A robot car's wheel is a stack of three flat pieces, each 3.175 mm thick, and this key must hold them together and drive them from the motor shaft. Measured back from the wheel's front face, the disc and the spacer behind it have slots 8.34 x 3.3 mm; the third piece has an opening 7.64 mm wide and ends at 9.5 mm. The shaft's end is at 3.8 mm and the gearbox face at 12.8 mm. The shaft has two flats, 3.6 mm apart and 8 mm long. Stall torque is 78 N mm. Pupils assemble the stack by hand before pushing the wheel on. 1,000 keys a year.

The key goes in from the front as a head with two legs, laser-cut from 3.175 mm acetal to suit the 3.3 mm slots. Acetal lets the legs spring.

The legs are 3.56 mm apart, 0.04 mm tight on the flats, and 7.63 mm across. Barbs of 0.3 mm make them 8.23 mm, which passes the two slots but catches behind the third piece. With the shaft absent, the legs bend inwards to get through; once it is between them, they cannot. The shaft thus locks the key as well as driving it.

At stall each leg's edge bears with 78/3.175 = 25 N. A neck 8.3 mm wide fills the disc's slot and passes the torque on. The legs end at 11.6 mm, 1.2 mm short of the gearbox. The 10.5 mm head covers the slot and has a small eye.

The model, in CadQuery:

```python
"""Motor clip. The wheel's key: its head bears on the disc at y = 0, its barbs catch behind spacer and flange, and the shaft's flats between its legs drive and lock it."""

import math
import cadquery as cq

T = 3.175  # every plate, beam and clip
PRONG_W, PRONG_L = 7.63, 5.25
LEAD_ANGLE = 17.5
CATCH = 0.4
BARB_AT = T + CATCH
PRONG_TAPER = (PRONG_L - BARB_AT) * math.tan(math.radians(LEAD_ANGLE))
GRIP = 0.04  # how much closer the legs stand than the shaft's flats, which drive them
KEY_NECK_W = 8.3  # fills the disc's slot, which lets the barbs through
KEY_BARB = 0.3
KEY_HEAD_W, KEY_HEAD_H, KEY_EYE = 10.5, 6, (3.2, 2.3)
SHAFT_FLATS = 3.6

gap, edge, stack, tip = (SHAFT_FLATS - GRIP) / 2, PRONG_W / 2, 3 * T, 2 * T + PRONG_L
head = (
    cq.Workplane("XY")
    .box(KEY_HEAD_W, KEY_HEAD_H, T, centered=(True, False, True))
    .edges("|Z and >Y")
    .fillet(4.8)
    .faces(">Z")
    .workplane(origin=(0, KEY_HEAD_H / 2, 0))
    .slot2D(*KEY_EYE, angle=90)
    .cutThruAll()
)
leg = (
    cq.Workplane("XY")
    .polyline([
        (gap, 0),
        (gap, 1 - tip),
        (gap + 0.25, -tip),
        (edge + KEY_BARB - PRONG_TAPER, -tip),
        (edge + KEY_BARB, -stack - 2 * KEY_BARB),
        (edge, -stack),
        (edge, -T),
        (KEY_NECK_W / 2, 0.5 - T),
        (KEY_NECK_W / 2, 0),
    ])
    .close()
    .extrude(T / 2, both=True)
)

result = head.union(leg).union(leg.mirror("YZ"))
```
